You are designing the shell of a plug-in air check valve, changed from the front. Heights count down from its front face, which the tool half meets over a 36.5 mm circle.

The block has a 47.5 mm counterbore with its floor at 18.2 mm, then a 42 mm bore to 39.5 mm. A retaining ring, 41.2 mm inside, has its lower face at 13.95 mm.

Inside, a poppet of 25.92 mm closes flush with the front. Its stopping cone, 30° to the axis, reaches 26.7 mm diameter at 3.1 mm. Behind it a rubber lip, 28.2 mm across, must be squeezed 0.3 mm. The poppet opens 8 mm and must then pass 177 mm². A guide disc, 34.92 x 3 mm, stands with its front at 31 mm, backed by a 35 x 1.5 bore circlip.

Air at 7 bar, some moisture. 600 a year.

Moist air and a sealing seat call for stainless. 303 turns cleanly, and everything that seals or guides is cut in one chucking.

The mouth is 26 mm for 2.5 mm, then the seat opens at 30° to the axis. The poppet's cone lands on it flush, and the lip meets it where it is 27.6 mm across: 0.3 mm of squeeze. Behind lies a 32 mm chamber, which leaves a ring gap of π/4 x (32² - 28.2²) = 180 mm² round the lip.

Air lifts the shell with 0.7 x 1,385 = 970 N. A 47.3 x 4 mm flange carries this to the retaining ring, with 0.25 mm of play. An O-ring of 2.5 mm cord seals the barrel, in a 38 mm groove that squeezes it by a fifth.

For removal, a groove 1.5 mm wide runs round the foot of the nose, where two levers can lift. It leaves 1.35 mm of wall.

The part in FreeCAD (millimetres):

```python
"""Valve housing. Origin: the face of the nose."""

import math
import FreeCAD as App
import Part
from FreeCAD import Vector

EDGE = 0.5
FINE_EDGE = 0.2
VALVE_CBORE_D = 47.5
NOSE_D = 36.5
NOSE_L = 14.2
NOSE_R = 1
MOUTH_D = 26
FLANGE_T, FLANGE_PLAY, HOUSING_L = 4, 0.2, 38.5
VALVE_BORE_D = 42
BARREL_PLAY = 0.06
BARREL_RING = (38, 2.5)  # O-ring: bore and cord
BARREL_GROOVE_D, BARREL_GROOVE_AT, BARREL_GROOVE_W = 38, 20.5, 3.3
PRY_D, PRY_W = 34.7, 1.5  # groove at the foot of the nose, by which two levers lift the cartridge out
MOUTH_L, VALVE_SEAT_D, VALVE_SEAT_ANGLE = 2.5, 29, 30
CHAMBER_D, CHAMBER_ANGLE, CHAMBER_L = 32, 60, 31
GUIDE_BORE_D = 35
GUIDE_T = 3
GUIDE_END_PLAY = 0.2  # lets the circlip in; the spring takes it up
CLIP_T, CLIP_SLOT, CLIP_GROOVE = 1.5, 1.6, 37


def tan(degrees):
    return math.tan(math.radians(degrees))


FLANGE_D, BARREL_D = VALVE_CBORE_D - FLANGE_PLAY, VALVE_BORE_D - BARREL_PLAY
VALVE_SEAT_L = MOUTH_L + (VALVE_SEAT_D - MOUTH_D) / 2 / tan(VALVE_SEAT_ANGLE)
CHAMBER_AT = VALVE_SEAT_L + (CHAMBER_D - VALVE_SEAT_D) / 2 / tan(CHAMBER_ANGLE)
GUIDE_BORE_AT = CHAMBER_L - GUIDE_END_PLAY
CLIP_AT = CHAMBER_L + GUIDE_T + CLIP_T - CLIP_SLOT  # near wall of the circlip's groove


def rim(part, d, z):
    """The round edges of that diameter at that height."""
    return [e for e in part.Edges if isinstance(e.Curve, Part.Circle) and abs(e.Curve.Radius - d / 2) < 1e-4
            and abs(e.Curve.Center.z - z) < 1e-4 and abs(e.CenterOfMass.z - z) < 1e-4]


def turned(points):
    """The solid of revolution about Z of a profile given as (radius, height)."""
    points = [Vector(r, 0, z) for r, z in points]
    face = Part.Face(Part.makePolygon(points + points[:1]))
    return face.revolve(Vector(0, 0, 0), Vector(0, 0, 1), 360)


def ring(r, z, width, height):
    """A ring of rectangular section, from its inner radius and lower side."""
    return turned([(r, z), (r + width, z), (r + width, z + height), (r, z + height)])


nose = Part.makeCylinder(NOSE_D / 2, NOSE_L, Vector(0, 0, -NOSE_L))
nose = nose.makeFillet(NOSE_R, rim(nose, NOSE_D, 0))
flange = Part.makeCylinder(FLANGE_D / 2, FLANGE_T, Vector(0, 0, -NOSE_L - FLANGE_T))
barrel = Part.makeCylinder(BARREL_D / 2, HOUSING_L - NOSE_L, Vector(0, 0, -HOUSING_L))
housing = nose.multiFuse([flange, barrel]).removeSplitter()
housing = housing.makeChamfer(EDGE, rim(housing, BARREL_D, -HOUSING_L) + rim(housing, FLANGE_D, -NOSE_L - FLANGE_T))

# Mouth, seat, chamber and the bore for the guide
housing = housing.cut(turned([
    (0, 0), (0, -HOUSING_L), (GUIDE_BORE_D / 2, -HOUSING_L), (GUIDE_BORE_D / 2, -GUIDE_BORE_AT), (CHAMBER_D / 2, -GUIDE_BORE_AT),
    (CHAMBER_D / 2, -CHAMBER_AT), (VALVE_SEAT_D / 2, -VALVE_SEAT_L), (MOUTH_D / 2, -MOUTH_L), (MOUTH_D / 2, 0)])).removeSplitter()
housing = housing.makeChamfer(EDGE, rim(housing, GUIDE_BORE_D, -HOUSING_L))
housing = housing.makeChamfer(FINE_EDGE, rim(housing, MOUTH_D, 0))

# Grooves for prying, for the O-ring and for the circlip
housing = housing.cut(ring(PRY_D / 2, -NOSE_L, NOSE_D - PRY_D, PRY_W))
housing = housing.cut(ring(BARREL_GROOVE_D / 2, -BARREL_GROOVE_AT - BARREL_GROOVE_W, BARREL_RING[1], BARREL_GROOVE_W))
housing = housing.cut(Part.makeCylinder(CLIP_GROOVE / 2, CLIP_SLOT, Vector(0, 0, -CLIP_AT - CLIP_SLOT)))

result = housing.removeSplitter()
Part.show(result)
```
